- Cross bar between the long rails of a charging stand: three at the top, four below.
- The rails are 20 mm square, 260 mm apart between inner faces. An M5 x 30 screw comes through each of them, on the bar's axis.
- Datum: the end at the near rail.
- Two upper bars carry a 7.9 kg transmitter, and two lower ones a 10 kg transformer. Both units have M5 threads in their undersides, 12 mm deep, at 40 and 140 mm along the bar; screws enter from below.
- One of these upper bars and a third lower one hold the plate of a 2 kg charging coil against their side, with M5 screws at 30 and 230 mm.
- The remaining bars only tie the rails together.
- 2,100 a year; indoors.

Seven places and 2,100 bars a year argue for a single piece. All are drilled for the units, though only four use the holes; a spare hole does no harm in the others.

The bar is slotted 6063 section, 20 mm square, black anodised and sawn square to 260 mm. Its side slots take nuts for the coil's plate. Its ends carry the joint, so squareness matters more than strength: the heavier unit puts only 50 N on a bar.

Both ends are tapped M5, 12 mm deep, in the section's own 4.2 mm core. A 30 mm screw passes the 20 mm rail and enters by 10 mm. The unit holes, 5.5 mm at 40 and 140, run vertically through the full 20 mm, so the same length of screw reaches 10 mm into the unit, short of its thread's end.

The part in CadQuery (millimetres):

```python
"""Stand bearer. It runs along z from its end at the near rail; y is vertical in the stand."""

import cadquery as cq

CLEAR = {3: 3.4, 4: 4.5, 5: 5.5, 6: 6.6, 8: 9}
STAND_D = 300
BAR, BAR_SLOT, BAR_LIP, BAR_ROOM, BAR_DEEP, BAR_CORE, BAR_THREAD = 20, 6.2, 1.6, 11, 6.1, 4.2, 12  # 20 series section, slot 6
BEARER_HOLE_YS = (-90, 10)


def bar_slot(length):
    """The slot in the bar's +x side."""
    half, lip, room, floor = BAR / 2, BAR / 2 - BAR_LIP, BAR_ROOM / 2, BAR / 2 - BAR_DEEP
    flank = [(half, BAR_SLOT / 2), (lip, BAR_SLOT / 2), (lip, room), (room + 1.1, room), (floor, floor - 1.1)]
    side = [(x, -y) for x, y in flank] + flank[::-1]
    return cq.Workplane("XY").polyline(side).close().extrude(length)


def bar(length, cross, ends):
    """cross: where screws pass through it along y. ends: which ends are tapped M5."""
    piece = cq.Workplane("XY").box(BAR, BAR, length, centered=(True, True, False)).edges("|Z").fillet(1.5)
    slot = bar_slot(length)
    for angle in (0, 90, 180, 270):
        piece = piece.cut(slot.rotate((0, 0, 0), (0, 0, 1), angle))
    piece = piece.faces(">Z").workplane(origin=(0, 0, 0)).hole(BAR_CORE)

    screws = cq.Workplane("XZ").pushPoints([(0, z) for z in cross]).circle(CLEAR[5] / 2).extrude(BAR / 2, both=True)
    piece = piece.cut(screws)
    for end in ends:
        piece = piece.faces(">Z" if end else "<Z").workplane(origin=(0, 0, 0)).hole(5, BAR_THREAD)
    return piece


BEARER = (STAND_D - 2 * BAR, [y + STAND_D / 2 - BAR for y in BEARER_HOLE_YS], (0, 1))

result = bar(*BEARER)
```
